Design the cover for the front sensor station of a greenhouse robot, 60 a year. It stands on the front of a plate and covers 296 × 108 mm of it. The middle of that area, on the plate's top, is the datum, with x across and y to the rear. Behind the cover the plate runs on to y = 80, and from y = 28 back it has ears out to x = ±194.

M4 screws come up through the plate at (±116, ±45). On top, a mounting plate with a lidar, about 1.2 kg together, must lie at z = 98. It is held by M4 screws at (±54, -42) and (±54, 10), and its lead passes at (0, -16).

Under the cover stand an interface box, 90 × 60 × 30 at (-56, 0), and a climate sensor at (116, 0). The sensor is 50 in x, 62 in y over its feet, and 40 high. Its 3 mm lead leaves at the top and goes down through a grommet in the plate at (0, 38). It must read the outside air, though sun heats the cover. A fan of 40 × 40 × 10 with holes 32 apart is there to help. The electronics inside bear damp air.

The cover has two jobs: to carry the lidar, and to bring outside air past the sensor before the cover warms it. A duct, bosses and vents in one piece suit powder printing in PA12. A mould would cost too much for 60.

The walls are 2.5 mm and the roof lies at 87. Four bosses and a hollow middle one rise to 98 for the lidar's plate and lead. All M4 screws go into inserts, in holes 5 mm wide and 9 deep.

A duct 66 mm wide and 70 high surrounds the sensor, with 2 mm beside its feet. Air enters by five slots of 3 × 50 mm in that end of the cover. The fan sits on the duct's 6 mm inner wall, over a 38 mm opening, and the air leaves by equal slots at the other end.

The slots are cut straight through, so they also pierce the inner wall. Their top 15 mm lie above the fan, and the outer two reach 1.5 mm past its sides. These gaps, and the 8 mm hole for the sensor's lead at z = 60, let some air back. Tape over them all, close round the lead, would cure that.

CAD program (FreeCAD, mm):

```python
"""Black box."""

import FreeCAD as App
import Part
from FreeCAD import Vector

BOX, BOX_Y, BOX_R, BOX_SCREWS = (296, 108, 87), -380, 20, (116, 45)
LIDAR_Y = -396
LIDAR_SCREW = (54, 26)
LIDAR_RISE = 11
DUCT_X, DUCT, DUCT_END, DUCT_LEAD_Z = 84, (66, 70), 6, 60  # the sensor's air duct
BOX_FAN_SIDE, BOX_FAN_PITCH, BOX_FAN_Z = 40, 32, 32  # the fan at its end
UP, DOWN, ALONG = Vector(0, 0, 1), Vector(0, 0, -1), Vector(1, 0, 0)


def corners(x, y, at=(0, 0)):
    return [(at[0] + i * x, at[1] + j * y) for i in (-1, 1) for j in (-1, 1)]


def level(z, points):
    return [Vector(x, y, z) for x, y in points]


def holes(places, d, depth, way):
    """Plain holes that run from each place along way."""
    return [Part.makeCylinder(d / 2, depth, place, way) for place in places]


def rounded_box(x, y, z, r, top_r):
    """A box on z = 0 with round corners and a round top edge."""
    solid = Part.makeBox(x, y, z, Vector(-x / 2, -y / 2, 0))
    solid = solid.makeFillet(r, [e for e in solid.Edges if abs(e.CenterOfMass.z - z / 2) < 0.01])
    return solid.makeFillet(top_r, [e for e in solid.Edges if e.CenterOfMass.z > z - 0.01])


def vent_slot(x, y, z, length, width):
    """An upright slot centred on (y, z) that runs from -x to x."""
    r = width / 2
    h = length / 2 - r
    a, b = Vector(-x, y - r, z - h), Vector(-x, y + r, z - h)
    c, d = Vector(-x, y + r, z + h), Vector(-x, y - r, z + h)
    edges = [
        Part.Arc(a, Vector(-x, y, z - h - r), b).toShape(),
        Part.LineSegment(b, c).toShape(),
        Part.Arc(c, Vector(-x, y, z + h + r), d).toShape(),
        Part.LineSegment(d, a).toShape(),
    ]
    return Part.Face(Part.Wire(edges)).extrude(Vector(2 * x, 0, 0))


BOX_WALL, BOX_PAD = 2.5, BOX[2] + LIDAR_RISE
BOX_FAN_SCREWS = corners(BOX_FAN_PITCH / 2, BOX_FAN_PITCH / 2, (0, BOX_FAN_Z))
LIDAR_SCREWS = corners(*LIDAR_SCREW, (0, LIDAR_Y - BOX_Y))

x, y, high = BOX
box = rounded_box(x, y, high, BOX_R, 10)
room = rounded_box(x - 2 * BOX_WALL, y - 2 * BOX_WALL, high - BOX_WALL, BOX_R - BOX_WALL, 10 - BOX_WALL)
box = box.cut(room)

posts = [Part.makeBox(11, 14, 14, Vector(px - 11 / 2, py - 14 / 2, 0)) for px, py in corners(*BOX_SCREWS)]
posts += [
    Part.makeCylinder(6, LIDAR_RISE + BOX_WALL - 1, place)
    for place in level(high - BOX_WALL + 1, LIDAR_SCREWS)
]
posts.append(Part.makeCylinder(14, LIDAR_RISE + 1, Vector(0, LIDAR_Y - BOX_Y, high - 1)))
box = box.fuse(posts).removeSplitter()

# Outside air is drawn in through one vent, along a duct that shields the climate sensor from the sunlit walls, and leaves by the other
duct_start = DUCT_X - DUCT_END
duct_length = x / 2 - BOX_WALL - DUCT_X
duct = Part.makeBox(
    duct_length + DUCT_END + 1,  # 1 mm into the wall
    DUCT[0] + 4,
    DUCT[1] + 2,
    Vector(duct_start, -DUCT[0] / 2 - 2, 0),
)
box = box.fuse(duct).removeSplitter()
box = box.cut(Part.makeBox(duct_length, *DUCT, Vector(DUCT_X, -DUCT[0] / 2, 0)))
box = box.cut(
    holes([Vector(duct_start, 0, BOX_FAN_Z)], BOX_FAN_SIDE - 2, DUCT_END, ALONG)
    + holes([Vector(duct_start, py, pz) for py, pz in BOX_FAN_SCREWS], 2.3, DUCT_END, ALONG)
)
box = box.cut(holes([Vector(duct_start, 0, DUCT_LEAD_Z)], 8, DUCT_END, ALONG))

for side in (-1, 1):  # sunken vent panels
    panel = Part.makeBox(2, 62, 62, Vector(side * x / 2 - 1, -62 / 2, 42 - 62 / 2))
    panel = panel.makeFillet(6, [e for e in panel.Edges if e.BoundBox.XLength > 1])
    box = box.cut(panel)
box = box.cut([vent_slot(x, 10 * i, 42, 50, 3) for i in range(-2, 3)])

box = box.cut(
    holes(level(0, corners(*BOX_SCREWS)), 5, 9, UP)
    + holes(level(BOX_PAD, LIDAR_SCREWS), 5, 9, DOWN)
)
box = box.cut(holes(level(BOX_PAD, [(0, LIDAR_Y - BOX_Y)]), 18, 20, DOWN))

result = box.removeSplitter()
Part.show(result)
```
